- Closes the end of a welded rectangular frame for a subsea vehicle.
- Datum: middle of the rail, y along it.
- Side rails: 60 × 60 square tube, outer faces at y = ±800, ends cut at 45 degrees in plan.
- Two lengthwise 60 mm tubes may meet its inner face at y = ±245.
- A 12 mm deck plate is welded on its upper wall, and covers its centreline to y = ±730 at least.
- Worst load: a quarter of a 1,000 kg tool skid at 2 g, 4.9 kN, comes down at each side rail's centreline and leaves through the two lengthwise tubes.
- It goes to 1,000 m and comes up again, so no air or water may be trapped.
- Quantity: 18 a year.

The load bends the rail by 4.9 kN × (770 − 245) mm = 2.6 kN·m. Square tube of 60 mm with a 10 mm wall has a section modulus of 28.9 cm³, so it sees 89 MPa. Welding softens 6061 to a yield of about 110 MPa, and the lengthwise tubes are welded on just where the moment peaks. That is why the wall is this thick.

The tube is sawn at 45 degrees at both ends, 1,600 mm on the long face and 1,480 mm on the short one. It then meets the side rails corner to corner with no open end to cap, and the weld runs round the whole section.

Two 12.5 mm holes through the lower wall flood and drain the tube, and two more through the inner wall let its air out. All four are 690 mm from the middle, near the ends, where the bending is small. Holes through the upper wall would end under the deck plate, and up to 2.5 l of air could stay in the rail. The vents' centres are 14.75 mm above the rail's, so that their tops reach 1 mm above the bore's roof and leave no air under it. The rail is deburred, and painted with the frame after welding.

The part in OpenSCAD (millimetres):

```openscad
// End rail, drawn along x; its short inner face is toward +y.

$fn = 96;

WIDTH = 1600;
TUBE = 60;
TUBE_WALL = 10;  // the wall bears vehicle and a 1 t tool skid at 2 g
FLOOD_HOLE = 12.5;
VENT_Z = TUBE / 2 - TUBE_WALL + 1 - FLOOD_HOLE / 2;  // the vents' tops reach 1 mm above the bore's roof
SIDES = [-1, 1];

length = WIDTH;
width = TUBE;
height = TUBE;
corner = 2;

long = (length + width) / 2;
short = (length - 3 * width) / 2;

module section() {
    difference() {
        offset(r = corner)
            square([width - 2 * corner, height - 2 * corner], center = true);
        square([width - 2 * TUBE_WALL, height - 2 * TUBE_WALL], center = true);
    }
}

module tube() {
    intersection() {
        // long enough for the mitres to cut both ends
        rotate([90, 0, 90])
            linear_extrude(height = 2 * long, center = true)
                section();
        linear_extrude(height = 2 * height, center = true)
            polygon([[-long, -width], [long, -width], [short, width], [-short, width]]);
    }
}

module flood_hole() {
    cylinder(h = 3 * TUBE_WALL, d = FLOOD_HOLE, center = true);
}

difference() {
    tube();
    // a drain through the lower wall and a vent through the inner one, as the deck plate covers the upper wall
    for (side = SIDES)
        translate([side * (length / 2 - 110), 0, 0]) {
            translate([0, 0, -height / 2])
                flood_hole();
            translate([0, width / 2, VENT_Z])
                rotate([90, 0, 0])
                    flood_hole();
        }
}
```
